The root of a lamp arm turns between two fixed brass knuckles, one above the other. This is the turning piece between them. The datum is the hinge axis, midway between their facing ends.

- The fixed knuckles are 17 mm across and their ends are 19 mm apart. Each has a reamed 9.5 mm seat, clear for 4.5 mm, with a 10.1 mm countersunk mouth.
- An arm tube with a 10 mm, 27-per-inch thread enters from the side at mid-height.
- A 4.8 mm wire sleeve comes up through the lower seat and turns into the tube.
- Two hardened pins, 2 × 8 mm, must stand out 1.8 mm past the faces that carry the thrust, one at each end, 6.6 mm from the axis and opposite the tube. They run in stop grooves.
- A spring presses on the upper end with 78 N.
- The arm's bending moment reaches 8.8 N m.
- The painted rims must not rub.
- 20,000 a year.

To resist 8.8 N m the bearings should be as far apart as the seats allow. The knuckle has a hollow spigot at each end, 9.45 mm across and 4 mm long, which stops 0.5 mm short of the seat's clear depth. With their centres 22.8 mm apart, each carries 386 N, about 13 MPa on the brass.

Free-cutting steel runs well on greased brass and turns cleanly from 17 mm bar. The body is 18 mm high. An 11 mm land, 0.4 mm high, surrounds each spigot, so the lands take the thrust and the painted rims stay apart. Across the lands it measures 18.8 mm, which leaves 0.2 mm of play.

A 7.3 mm bore passes the sleeve and leaves a spigot wall of about 1.1 mm; its edges are chamfered to spare the wires. The tube's side hole and the two 2.05 mm pin holes, 5.8 mm deep from the rims, are drilled in a jig so that the stops line up with the arm.

CAD program (FreeCAD, mm):

```python
"""Middle knuckle. Both ends are alike: a thrust land, a hollow spigot that turns in a root knuckle, and the hole of a stop pin."""

import math
import FreeCAD as App
import Part
from FreeCAD import Vector

IPS = (10, 0.941)  # 1/8-27 IPS (NPSM) straight lamp pipe thread, major 9.91 to 10.08: the arm tube
BODY_D, EDGE = 17, 0.4
MIDDLE_H = 18  # the root's turning barrel, with an open seam above and below
IPS_DRILL, DRILL_POINT, TAP_ROOM = 9.1, 118, 1.5
TAP_BLIND = 2.5
WIRE_BORE = 7.3
SEAT_D = 9.5
SPIGOT_D, SPIGOT_L, LEAD = SEAT_D - 0.05, 4, 0.3  # a sliding fit in the reamed seat
PIN_L = 8
PIN_R = 6.6
PIN_HOLE = 2.05
PIN_OUT = 1.8
LAND_D, LAND_H = 11, 0.4  # thrust land round each spigot, which keeps the painted rims apart
LAND_Z = MIDDLE_H / 2 + LAND_H
TOP_Z = LAND_Z + SPIGOT_L

ORIGIN = Vector(0, 0, 0)
X, Z = Vector(1, 0, 0), Vector(0, 0, 1)


def tan(degrees):
    return math.tan(math.radians(degrees))


def knuckle(tap_end, height):
    """A length of bar about z, with the tapped side hole for the arm tube on +x."""
    drill_end = tap_end - TAP_ROOM
    points = [
        Vector(drill_end - IPS_DRILL / 2 / tan(DRILL_POINT / 2), 0, 0),
        Vector(BODY_D, 0, 0),
        Vector(BODY_D, IPS[0] / 2, 0),
        Vector(tap_end, IPS[0] / 2, 0),
        Vector(tap_end, IPS_DRILL / 2, 0),
        Vector(drill_end, IPS_DRILL / 2, 0),
    ]
    profile = Part.Face(Part.makePolygon(points + points[:1]))
    side_hole = profile.revolve(ORIGIN, X, 360)
    bar = Part.makeCylinder(BODY_D / 2, height, Vector(0, 0, -height / 2))
    rims = [e for e in bar.Edges if isinstance(e.Curve, Part.Circle)]
    return bar.makeChamfer(EDGE, rims).cut(side_hole)


land = Part.makeCylinder(LAND_D / 2, LAND_H, Vector(0, 0, MIDDLE_H / 2))
spigot = land.fuse(Part.makeCylinder(SPIGOT_D / 2, SPIGOT_L, Vector(0, 0, LAND_Z)))
pin_hole = Part.makeCylinder(PIN_HOLE / 2, PIN_L - PIN_OUT, Vector(-PIN_R, 0, LAND_Z), -Z)
wire_bore = Part.makeCylinder(WIRE_BORE / 2, 2 * TOP_Z, Vector(0, 0, -TOP_Z))

body = (
    knuckle(TAP_BLIND, MIDDLE_H)
    .fuse(spigot)
    .fuse(spigot.mirror(ORIGIN, Z))
    .cut(pin_hole)
    .cut(pin_hole.mirror(ORIGIN, Z))
    .cut(wire_bore)
    .removeSplitter()
)
end_edges = [e for e in body.Edges if abs(e.CenterOfMass.z) > TOP_Z - 0.01]
result = body.makeChamfer(LEAD, end_edges)  # leads into the seats, and spares the wires
Part.show(result)
```
